Closes the top of a vertical lift cylinder on an AGV drive unit, and houses its position sensor. Heights are from the barrel's end face.
- Barrel: 273 outside; a smooth 230 bore for 14 down, then an M226 × 2 thread from 14 to 30 down.
- Oil at 6.3 MPa, 10 at relief.
- The piston's boss, 124 across, stops against the head 35 below the end face.
- Sensor: M18 × 1.5 on the axis, its flange seated 15 above the end face; a 46 hexagon, 50 tall. It must be covered, and its 6 mm cable led out sideways.
- Trapped air must be let out even while the piston lies on the head.
- A ring of 276 bore is lowered over the head during assembly.
- At most 130 above the end face.
- 120 needed yearly.

At relief, oil pushes on the 230 seal diameter with 10 × 41,500 = 415 kN. About 11.5 mm of M226 thread holds it: 415,000 / (π × 226 × 11.5 × 0.5) = 102 MPa in shear, which C45 bears. The part is round, so it is turned from bar in two set-ups.

The floor is 50 thick. As a simply supported disc it sees 1.24 × 10 × (113 / 50)² = 63 MPa, about double at the sensor's hole.

An O-ring groove lies in the 230 spigot, above the thread. The outside is 273, so the ring passes over it. A pocket of 120 × 66 takes the sensor under a sunk lid, and an M16 × 1.5 entry leads its cable out.

The bleed way starts 85 from the axis. That is outside the piston's boss, so it stays open at the top stop. It leads up to a G3/8 port in the side. But its mouth is not the highest point: the gap round the head's 208 nose rises 5 higher, up to the thread, and would trap π / 4 × (226² − 208²) × 5 = 30,700 mm³, about 31 cm³ of air. So a slot 8 wide and 5 deep in the underside leads from the bleed way out through the nose's edge, and lets that air out too. About 5 cm³ stays in the sensor's hole, round its 10 rod. Even pressed to nothing, it costs the 220 piston only 5,000 / 38,000 = 0.13 mm of lift, so it is left there. The whole head stands 87 above the barrel.

The part in FreeCAD (millimetres):

```python
"""Cylinder head. z is the height above the floor; the barrel's end face lies at z = 810."""

import math

import FreeCAD as App
import Part
from FreeCAD import Vector

PITCH = {4: 0.7, 5: 0.8, 6: 1, 8: 1.25, 10: 1.5, 12: 1.75, 16: 2}
TAP_DRILL = {4: 3.3, 5: 4.2, 6: 5, 8: 6.8, 10: 8.5, 12: 10.2, 16: 14}
G38 = (16.66, 1.337, 15.25)
M16_FINE = (16, 1.5, 14.5)
M18_FINE = (18, 1.5, 16.5)
RUN = 0.1
PORT_DEPTH = 15
EDGE_BREAK = 0.5
CORD_GROOVE_W = 5.7
CORD_GROOVE_DEPTH = 4.1
BARREL_D = 273
HEAD_TOP = 897
BLEED_Z = 853
GLAND_Z = 860
BARREL_TOP = 810
PISTON_Z = 700
PISTON_H = 75
PISTON_STEP_D = 208
PISTON_TOP = PISTON_Z + PISTON_H
HEAD_THREAD, HEAD_SEAL_D, HEAD_POCKET_D, HEAD_FLOOR_Z = (226, 2), 230, 120, 825
LID_D, LID_T, LID_SCREW_R = 170, 6, 72
BLEED_D = 8
BLEED_R = 85
UP = Vector(0, 0, 1)
RIGHT = Vector(1, 0, 0)
LEFT = Vector(-1, 0, 0)


def circle_of(r, count, first=0):
    angles = [math.radians(first + 360 * k / count) for k in range(count)]
    return [(r * math.cos(a), r * math.sin(a)) for a in angles]


def radial(r, out, z):
    """A point on a round wall, out being the outward direction."""
    return out * r + Vector(0, 0, z)


def hole(d, depth, mouth, out=UP):
    """A hole's cylinder; out points out of the metal at its mouth."""
    return Part.makeCylinder(d / 2, depth, mouth - out * depth, out)


def drill_depth(d, depth):
    return depth + 2 * PITCH[d]


def tapped(d, depth, mouth):
    return [hole(d, depth, mouth), hole(TAP_DRILL[d], drill_depth(d, depth), mouth)]


def port(thread, depth, mouth, out):
    return [hole(thread[0], depth, mouth, out), hole(thread[2], depth + 3, mouth, out)]


def turned(points):
    """A turned piece from its (radius, height) corners."""
    corners = [Vector(r, 0, z) for r, z in points]
    face = Part.Face(Part.makePolygon(corners + corners[:1]))
    solid = face.revolve(Vector(0, 0, 0), UP, 360)
    if solid.Volume < 0:
        solid.reverse()
    return solid


def groove(d_from, d_to, middle, width):
    """The ring that a groove takes away."""
    return turned([(d_from / 2, middle - width / 2), (d_to / 2, middle - width / 2), (d_to / 2, middle + width / 2), (d_from / 2, middle + width / 2)])


LID_HOLES = circle_of(LID_SCREW_R, 4, 45)
BARREL_THREAD_Z = (PISTON_TOP + 5, BARREL_TOP - 14)
SPOT_R = BARREL_D / 2 - 1.5
BOSS_D = 32
HEAD_OUTSIDE = [(PISTON_STEP_D / 2, PISTON_TOP), (PISTON_STEP_D / 2, BARREL_THREAD_Z[0]), (HEAD_THREAD[0] / 2 - 1.5, BARREL_THREAD_Z[0]), (HEAD_THREAD[0] / 2, BARREL_THREAD_Z[0] + 1.5), (HEAD_THREAD[0] / 2, BARREL_THREAD_Z[1] + 1),
                ((HEAD_SEAL_D - RUN) / 2, BARREL_THREAD_Z[1] + 1), ((HEAD_SEAL_D - RUN) / 2, BARREL_TOP), (BARREL_D / 2 - EDGE_BREAK, BARREL_TOP), (BARREL_D / 2, BARREL_TOP + EDGE_BREAK),
                (BARREL_D / 2, HEAD_TOP - 2), (BARREL_D / 2 - 2, HEAD_TOP)]
LID_SEAT_R, LID_Z = LID_D / 2 + 0.3, HEAD_TOP - LID_T
HEAD_INSIDE = [(LID_SEAT_R + EDGE_BREAK, HEAD_TOP), (LID_SEAT_R, HEAD_TOP - EDGE_BREAK), (LID_SEAT_R, LID_Z),
               (HEAD_POCKET_D / 2 + EDGE_BREAK, LID_Z), (HEAD_POCKET_D / 2, LID_Z - EDGE_BREAK), (HEAD_POCKET_D / 2, HEAD_FLOOR_Z)]
HEAD_CORD_Z, HEAD_RELIEF = BARREL_TOP - 6.5, (HEAD_THREAD[0] - 3.5, BARREL_THREAD_Z[1] - 1, 4)

part = turned([(0, PISTON_TOP), *HEAD_OUTSIDE, *HEAD_INSIDE, (0, HEAD_FLOOR_Z)])
cuts = [
    groove(HEAD_SEAL_D - 2 * CORD_GROOVE_DEPTH, HEAD_SEAL_D, HEAD_CORD_Z, CORD_GROOVE_W),
    groove(HEAD_RELIEF[0], HEAD_SEAL_D, *HEAD_RELIEF[1:]),
]

# M18 x 1.5 port for the stroke sensor's flat-faced flange and its seal
sensor = Vector(0, 0, HEAD_FLOOR_Z)
cuts.append(hole(M18_FINE[0], 18, sensor))
cuts.append(hole(M18_FINE[2], HEAD_FLOOR_Z - PISTON_TOP, sensor))

for x, y in LID_HOLES:
    cuts += tapped(6, 13, Vector(x, y, LID_Z))

cuts.append(Part.makeCylinder(BLEED_D / 2, BLEED_Z - PISTON_TOP + 4, Vector(BLEED_R, 0, PISTON_TOP)))
# slot that lets the air round the nose into the bleed way
cuts.append(Part.makeBox(PISTON_STEP_D / 2 + 2 - BLEED_R, BLEED_D, BARREL_THREAD_Z[0] - PISTON_TOP, Vector(BLEED_R, -BLEED_D / 2, PISTON_TOP)))

for out, z in ((RIGHT, BLEED_Z), (LEFT, GLAND_Z)):
    cuts.append(hole(BOSS_D + 2, BARREL_D / 2 - SPOT_R, radial(BARREL_D / 2, out, z), out))

bleed = radial(SPOT_R, RIGHT, BLEED_Z)
cuts += port(G38, PORT_DEPTH, bleed, RIGHT)
cuts.append(hole(BLEED_D, SPOT_R - BLEED_R + 4, bleed, RIGHT))

gland = radial(SPOT_R, LEFT, GLAND_Z)
cuts.append(hole(M16_FINE[0], 12, gland, LEFT))
cuts.append(hole(M16_FINE[2], SPOT_R - HEAD_POCKET_D / 2 + 3, gland, LEFT))

for tool in cuts:
    part = part.cut(tool)

result = part.removeSplitter()
Part.show(result)
```
